Running on a greased Tr12x3 steel screw, this part lifts a 60 N carriage and at times pushes it down with 850 N, while the screw turns with up to 1.35 N m. It sits in a cage window 50 mm wide and 29 mm high, with corners rounded to 4 mm, and must be able to sink 5 mm in it. The carriage rests on its top. Two springs of 8 mm outside diameter, standing on the cage's floor 14 mm to each side of the screw, push it up and need 19 mm of length when it is at the top. A flat wall 12 mm behind the screw's axis must stop it from turning, a panel stands 16 mm in front, and an 8 mm sensor looks down on its top 15.5 mm to one side. Annual quantity: 300.

Steel on bronze with grease runs without seizing, so the nut is phosphor bronze. It is a plain block, because it must slide up and down and not rotate; it is milled, then bored and threaded in the same set-up as its end faces.

The height follows from the window: 29 - 5 = 24 mm. That gives eight turns of thread, and 850 N on about 396 mm² of flank is 2.1 MPa.

The back is 11.8 mm from the axis, 0.2 mm off the wall. With a width of 42 mm the block can turn only about half a degree before a corner touches, with some 64 N at full torque. It has 4 mm to spare on each side at mid-height, but sharp edges would have none where it seats at the top and bottom of the window: the rounded corners begin 21 mm from the axis, right at the block's sides, and it would ride up on them when it follows the screw sideways. So the four edges that run from front to back have a 1 mm chamfer, which gives it 1 mm each way there.

Two 9 mm pockets, 14 deep from below, hold the springs; with the 5 mm gap they get their 19 mm. The pockets stop 10 mm under the top, so the sensor sees solid metal.

The part in FreeCAD (millimetres):

```python
"""Lift nut."""

import FreeCAD as App
import Part
from FreeCAD import Vector

LIFT_NUT_H = 24
TRIP_SPRINGS = [(0, -14), (0, 14)]
TRIP_SEAT = 14

nut = Part.makeBox(21.8, 42, LIFT_NUT_H, Vector(-10, -21, -LIFT_NUT_H / 2))
# The edges from front to back clear the window's rounded corners
nut = nut.makeChamfer(1, [e for e in nut.Edges if e.BoundBox.XLength > 1])
holes = [Part.makeCylinder(12 / 2, LIFT_NUT_H, Vector(0, 0, -LIFT_NUT_H / 2))]
for x, y in TRIP_SPRINGS:
    holes.append(Part.makeCylinder(9 / 2, TRIP_SEAT, Vector(x, y, -LIFT_NUT_H / 2)))

result = nut.cut(holes)
Part.show(result)
```
